An instrument axis turns 300 degrees each way, so it needs an end stop that allows more than a full turn. Its wheel has a hub 37.8 mm across with a groove 12.3 mm long, and a 4 mm pin at 38 mm radius. This piece rides loose in the groove and is pushed round by the pin, which reaches 5.3 mm along the groove and at mid-travel stands opposite the piece's middle position. From 129 degrees either side of its middle position it must press a limit switch, which opens at 130; at 131 it must stop the axis, at up to 16 N m. The stop is a flat aluminium face 45.5 mm from the axis, opposite the middle position, with solid metal from 27 to 33 mm either side of centre. The switch cases lie 26 to 46 mm from the axis and begin 6.7 mm beyond the 129 degree lines, their lever pivots 5.5 mm. Volume: 30 a year.

A ring of 38 mm bore, 48 outside and 12 thick turns freely in the groove. One arm, 8 mm wide, is both the pin's catch and the switches' trigger. The pin meets it after 171 degrees, and 171 + 129 makes the 300.

The arm must not end its travel against a switch. It therefore reaches past the cases and carries two horns from 50.5 mm radius outward. Their ends are cut at the angle that lies flat on the stop face at 131 degrees, when the arm's flank is still about 0.5 mm from the switch's lever pivot.

The horn lands about 29 mm off centre, so 16 N m gives 550 N, and roughly 60 MPa at the horn's root. 6061 takes that easily. The outline is milled from plate in one piece, with a 2.5 mm radius in the corner under each horn, and anodised for wear.

CAD program (build123d, mm):

```python
"""Stop ring. Its horns are the axis's hard stops: they lie flat on the stop face before a switch's lever bottoms."""

import math
from build123d import *

RING_SEAT = 38
SHIM = 0.5  # nominal; sets the stop face so far beyond PAD_Y, 45.5 from the axis
PAD_Y = -45
RING_D = 48
RING_T = 12
ARM_W = 8
TRIP_ANGLE = 129
HORN_R, HORN_ANGLE = (50.5, 53, 57), TRIP_ANGLE + 2  # the horns reach round the switches and land on the stop face, 2 degrees past the travel
UP = (Align.CENTER, Align.CENTER, Align.MIN)


def polar(r, angle):
    return r * math.cos(math.radians(angle)), r * math.sin(math.radians(angle))


def rod(d, z0, z1, mode=Mode.ADD, at=((0, 0),)):
    with Locations(*[(x, y, z0) for x, y in at]):
        Cylinder(d / 2, z1 - z0, align=UP, mode=mode)


def outline(corners, plane=Plane.XY):
    """A sketch through corners (u, v) or (u, v, radius)."""
    points = [c[:2] for c in corners]
    if sum(a[0] * b[1] - a[1] * b[0] for a, b in zip(points, points[1:] + points[:1])) < 0:
        points.reverse()
    with BuildSketch(plane) as sketch:
        Polygon(*points, align=None)
        for u, v, r in (c for c in corners if len(c) == 3):
            fillet(sketch.vertices().sort_by_distance((u, v, 0))[0], r)
    return sketch.sketch


def trip_ring(arm):
    """A ring on the wheel's hub with an arm toward +y, whose flanks press the limit switches; arm is the right half of its outline."""
    with BuildPart() as ring:
        rod(RING_D, 0, RING_T)
        extrude(outline(arm + [(-c[0], *c[1:]) for c in arm[::-1]]), RING_T)
        fillet([e for e in ring.edges().filter_by(Axis.Z) if e.center().Y > 5 and abs(math.hypot(e.center().X, e.center().Y) - RING_D / 2) < 0.01], 2.5)
        rod(RING_SEAT, 0, RING_T, Mode.SUBTRACT)
    return ring.part


(inner, outer, tip), (cos, sin) = HORN_R, polar(1, HORN_ANGLE)
horn = lambda y: ((SHIM - PAD_Y + y * cos) / sin, y)

result = trip_ring([(ARM_W / 2, 20), (ARM_W / 2, inner, 2.5), (*horn(inner), 0.3), (*horn(outer), 1), (ARM_W / 2, tip, 5)])
```
